The owner of a robot vacuum cleaner lifts this bin out by hand and empties it; it should hold 0.1 kg of dirt in at least 0.2 L. From the robot's centre and the floor, it drops into a well centred on y −4.2, 122.2 x 65.8 at z 14 and opening 1.5 degrees on each side, under a lid at z 70. A separate snap-on cover takes 1.8 mm of that, and its two finger wells, each 26.6 x 25.6, reach down into the bin to z 55.7. The bin stands on ribs at z 15.5. Air enters from below through 42 x 9 at y 10.5, against a soft seal, and leaves to the rear through 60 x 16 at z 40, against another, which is 2 thick and pressed to 1.4. A rib of 30 x 2 at y 18.8 rises to z 26, to stop a bin put in back to front. Inside go a filter of 72 x 49.6 x 10, a foam sheet 3 thick and a silicone flap of 47 x 19 x 0.5 that keeps dirt in.

Once the bin is lifted out, the owner should see how full it is without opening it, so I mould it in clear polycarbonate, with 1.8 walls. Its sides slope 1.5 degrees like the well, so the rear seal is pressed only in the last 23 mm of the drop and doesn't drag all the way.

A chimney rises from the inlet to z 44, and dirt collects round it. The flap lies on top, held by three 3 mm pegs whose ends are staked into 5.6 mm heads, so no loose fixing can fall into the dirt. Ahead of the chimney a blind keyway of 42 x 4 swallows the rib. Turned round, the bin's floor lands on the rib and stands 10.5 too high.

Guides at the rear leave a slot of 13.3 for filter and foam. The outlet behind them is three windows of 18.6 x 16 with two bars between. About 0.28 L remain for dirt, half of it below the flap. A flange stiffens the rim, and small ribs under it at both ends catch the cover's hooks.

CAD program (build123d, mm):

```python
"""Dust bin."""

from math import radians, tan
from build123d import *

SIDES = (1, -1)  # right, left
WALL = 1.8
DRAFT = 0.6
MOUTH_Y = 10.5
MOUTH_L = 42.0
MOUTH_W = 9.0
BIN_Y, BIN_L, BIN_W, BIN_Z, BIN_TOP_Z, BIN_DRAFT, BIN_FLANGE = -4.0, 124.0, 68.0, 15.5, 67.5, 1.5, 1.5
BIN_KEY_Y = 18.8
BIN_KEYWAY_W = 4.0
CHIMNEY_Z = 44.0
FLAP = (47.0, 19.0, 0.5)
FLAP_Y = 13.7
FLAP_PEGS = [(x, 19.4) for x in (-15, 0, 15)]
PEG_D = 3.0
PEG_HEAD = (5.6, 1.3)
BIN_CATCH_Z = 57.5
OUTLET_L, OUTLET_H, OUTLET_Z = 60.0, 16.0, 40.0
FILTER, PREFILTER_T = (72.0, 49.6, 10.0), 3.0


def lean(height, angle=DRAFT):
    return height * tan(radians(angle))


BIN_BACK_Y = BIN_Y - BIN_W / 2 + lean(BIN_TOP_Z - OUTLET_Z, BIN_DRAFT)  # the bin's rear face at the outlet


def both(x, y):
    return [(s * x, y) for s in SIDES]


def along_y(x, z):
    """A frame whose Z runs forward through (x, z)."""
    return Plane((x, 0, z), x_dir=(1, 0, 0), z_dir=(0, 1, 0)).location


class Pad(BasePartObject):
    """A sketch, extruded with draft."""

    def __init__(self, sketch, z0, z1, draft=DRAFT, mode=Mode.ADD):
        solids = [Solid.extrude(face.moved(Pos(0, 0, z0)), (0, 0, z1 - z0)) for face in sketch.faces()]
        if draft:
            root = Plane((0, 0, z0), z_dir=(0, 0, z1 - z0))
            solids = [s.draft([f for f in s.faces() if abs(f.normal_at().Z) < 0.5], root, draft) for s in solids]
        super().__init__(Compound(solids), mode=mode)


class Post(BasePartObject):
    """A round boss, pin or hole."""

    def __init__(self, d, z0, z1, draft=DRAFT, mode=Mode.ADD):
        root, height = Plane((0, 0, z0), x_dir=(1, 0, 0), z_dir=(0, 0, z1 - z0)), abs(z1 - z0)
        solid = Solid.make_cone(d / 2, d / 2 - lean(height, draft), height, root) if draft else Solid.make_cylinder(d / 2, height, root)
        super().__init__(solid, mode=mode)


class Bore(Post):
    """A straight round cut; here it takes off the pegs' free ends, which become their heads."""

    def __init__(self, d, z0, z1):
        super().__init__(d, z0, z1, 0, Mode.SUBTRACT)


class Block(Pad):
    """A rib, lug or pocket, x by y, with corners of radius r."""

    def __init__(self, x, y, z0, z1, r=0.0, draft=DRAFT, mode=Mode.ADD):
        super().__init__(oblong(x, y, r), z0, z1, draft, mode)


def oblong(x, y, r=0.0):
    with BuildSketch() as sketch:
        if r >= y / 2:
            SlotOverall(x, y)
        elif r:
            RectangleRounded(x, y, r)
        else:
            Rectangle(x, y)
    return sketch.sketch


def chimney_hollow():
    """The way up from the mouth, and the blind keyway in front of it."""
    with BuildPart() as hollow:
        with Locations((0, MOUTH_Y)):
            Block(MOUTH_L + 0.4, MOUTH_W + 0.4, BIN_Z, CHIMNEY_Z, 3, 0.55)
        with Locations((0, BIN_KEY_Y + 0.2)):
            Block(MOUTH_L, BIN_KEYWAY_W, BIN_Z, CHIMNEY_Z - WALL, 1.5, 0.55)
    return hollow.part


def dust_bin_blank():
    """The bin as it is moulded, before the pegs are staked over the flap."""
    slot = FILTER[2] + PREFILTER_T + 0.3
    with BuildPart() as box:
        with Locations((0, BIN_Y)):
            Block(BIN_L, BIN_W, BIN_TOP_Z, BIN_Z, 5.4, BIN_DRAFT)
            Block(BIN_L + 2 * BIN_FLANGE, BIN_W + 2 * BIN_FLANGE, BIN_TOP_Z, BIN_TOP_Z - 2, 6.9, 0)
            Block(BIN_L - 2 * WALL, BIN_W - 2 * WALL, BIN_TOP_Z, BIN_Z + WALL, 3.6, BIN_DRAFT, Mode.SUBTRACT)
        # Chimney from the mouth, with a seat and pegs for the flap
        with Locations((0, FLAP_Y - 0.3)):
            Block(MOUTH_L + 2 * WALL + 0.4, FLAP[1], BIN_Z + WALL, CHIMNEY_Z, 3.4)
        add(chimney_hollow(), mode=Mode.SUBTRACT)
        with Locations(*FLAP_PEGS):
            Post(PEG_D, CHIMNEY_Z, CHIMNEY_Z + FLAP[2] + PEG_HEAD[1] * (PEG_HEAD[0] / PEG_D) ** 2, 0)
        # Lugs for the cover's hooks
        with Locations(*both(BIN_L / 2, BIN_Y)), GridLocations(0, 3.4, 1, 4):
            Block(2 * BIN_FLANGE, 1.3, BIN_TOP_Z - 2, BIN_CATCH_Z)
        # Guides for the filters, and the barred outlet behind them
        back = BIN_BACK_Y + WALL
        with Locations(*both(FILTER[0] / 2 + 1.45, back + slot / 2 + 0.7)):
            Block(2.5, slot + 3.6, BIN_Z + WALL, 56)
        with Locations(*both(FILTER[0] / 2 - 0.65, back + slot + 1.85)):
            Block(6.7, 2.5, BIN_Z + WALL, 56)
        with Locations(along_y(0, OUTLET_Z)), GridLocations(OUTLET_L / 3 + 0.6, 0, 3, 1):
            Block(OUTLET_L / 3 - 1.4, OUTLET_H, BIN_BACK_Y - 2, back + 2, 2, 0, Mode.SUBTRACT)
    return box.part


seat = CHIMNEY_Z + FLAP[2]
with BuildPart() as box:
    add(dust_bin_blank())
    with Locations(*FLAP_PEGS):
        Bore(PEG_HEAD[0], seat, seat + 5)
        Post(PEG_HEAD[0], seat, seat + PEG_HEAD[1], 0)

result = box.part
```
